A robot head nods and tilts on a universal joint. This post carries the joint above a turning platform. Datum: centre of the post's foot, z up, front toward -y.

- Foot: on a 4 mm plate, held by an M6 × 16 screw from below on the axis. A 3 mm m6 dowel at y = -7 stops it turning and stands 6.5 mm into the post.
- Top: the joint's hub rests at z = 147. Its bore is 8 mm and 11 mm deep, with a 3 mm cross pin along y at z = 152.5.
- A stop cup with a 20.3 mm bore slides over the top 12 mm below the hub.
- A ring on the nodding head needs the post inside a radius of 8 mm from z = 90 to 115.
- Leads coil round it, 15 mm or more from its axis.
- Load: 50 N sideways on the head at z = 280, taken through the cup.
- 60 a year, indoors.

Everything here lies round one axis except a dowel and a pin, so the post is turned from 20 mm bright bar in 6061-T6. The bar's own diameter fits the cup.

A spigot of 7.96 mm enters the joint's bore and stops 0.5 mm short of its floor, so the hub rests on the shoulder. The 3 mm pin hole crosses it. The foot has an M6 thread 14 mm deep for the 12 mm of screw that reaches it. The dowel seat is reamed to 2.98 mm, so that the dowel presses in.

For the swinging ring, the post narrows to 14 mm between z = 90 and 115, with a 10 mm taper at each end. That is its weakest section: 50 N × 190 mm over 269 mm³ makes 35 MPa, about a seventh of the alloy's yield strength.

CAD program (build123d, mm):

```python
"""Neck post."""

import math
from build123d import *

def sin(angle):
    return math.sin(math.radians(angle))


def cos(angle):
    return math.cos(math.radians(angle))


PIVOT_Z = 537  # pitch and roll cross here
PITCHES = {2: 0.4, 2.5: 0.45, 3: 0.5, 4: 0.7, 5: 0.8, 6: 1}  # ISO 261 coarse
PLATFORM_Z = 366
PLATFORM_T = 4
PLATFORM_TOP = PLATFORM_Z + PLATFORM_T
POST_D, POST_THREAD, POST_DOWEL, POST_DOWEL_DEEP = 20, 14, 7, 8
DOWEL_SEAT = 2.98  # reamed undersize, so that an ISO 2338 3 m6 dowel presses in
POST_WAIST = [(POST_D / 2, 80), (7, 90), (7, 115), (POST_D / 2, 125)]  # room for the neck ring when the head nods
CARDAN_HALF = 20
CARDAN_BORE = 8
CARDAN_SEAT = 11
CARDAN_PIN = 5.5
POST_H = PIVOT_Z - CARDAN_HALF - PLATFORM_TOP
UP = (0, 0, 1)
BACK = (0, 1, 0)


def facing(at, way, x_dir=None):
    """The place whose z points along way."""
    return Plane(origin=at, z_dir=way, x_dir=x_dir).location


def peg(at, way, d, start, end):
    """A cylinder along way, from start to end as measured from at."""
    way = Vector(way).normalized()
    return Solid.make_cylinder(d / 2, end - start, Plane(Vector(at) + way * start, z_dir=way))


def turned(profile, start=0, end=360):
    """A profile (r, z) revolved about z, between two angles from the front."""
    with BuildPart() as ring:
        with BuildSketch(Plane((0, 0, 0), x_dir=(sin(start), -cos(start), 0), z_dir=(-cos(start), -sin(start), 0))):
            with BuildLine():
                Polyline(*profile, close=True)
            make_face()
        revolve(axis=Axis.Z, revolution_arc=end - start)
    return ring.part


def cut(*shapes):
    add(list(shapes), mode=Mode.SUBTRACT)


def tapped(at, way, d, depth):
    """A blind thread, with the tap drill's hole three pitches deeper."""
    core, floor = (d - PITCHES[d]) / 2, depth + 3 * PITCHES[d]
    return facing(at, way) * turned([(0, 0), (d / 2, 0), (d / 2, depth), (core, depth), (core, floor), (0, floor + 0.6 * core)])


def spigot_profile(d, height):
    """A round piece that ends in a spigot for the universal joint."""
    r = CARDAN_BORE / 2 - 0.02
    return [(d / 2 - 0.5, 0), (d / 2, 0.5), (d / 2, height - 0.5), (d / 2 - 0.5, height), (r, height), (r, height + CARDAN_SEAT - 1), (r - 0.5, height + CARDAN_SEAT - 0.5)]


profile = spigot_profile(POST_D, POST_H)
with BuildPart() as post:
    add(turned([(0, 0), *profile[:2], *POST_WAIST, *profile[2:], (0, profile[-1][1])]))
    cut(tapped((0, 0, 0), UP, 6, POST_THREAD), peg((0, -POST_DOWEL, 0), UP, DOWEL_SEAT, 0, POST_DOWEL_DEEP), peg((0, 0, POST_H + CARDAN_PIN), BACK, 3, -5, 5))

result = post.part
```
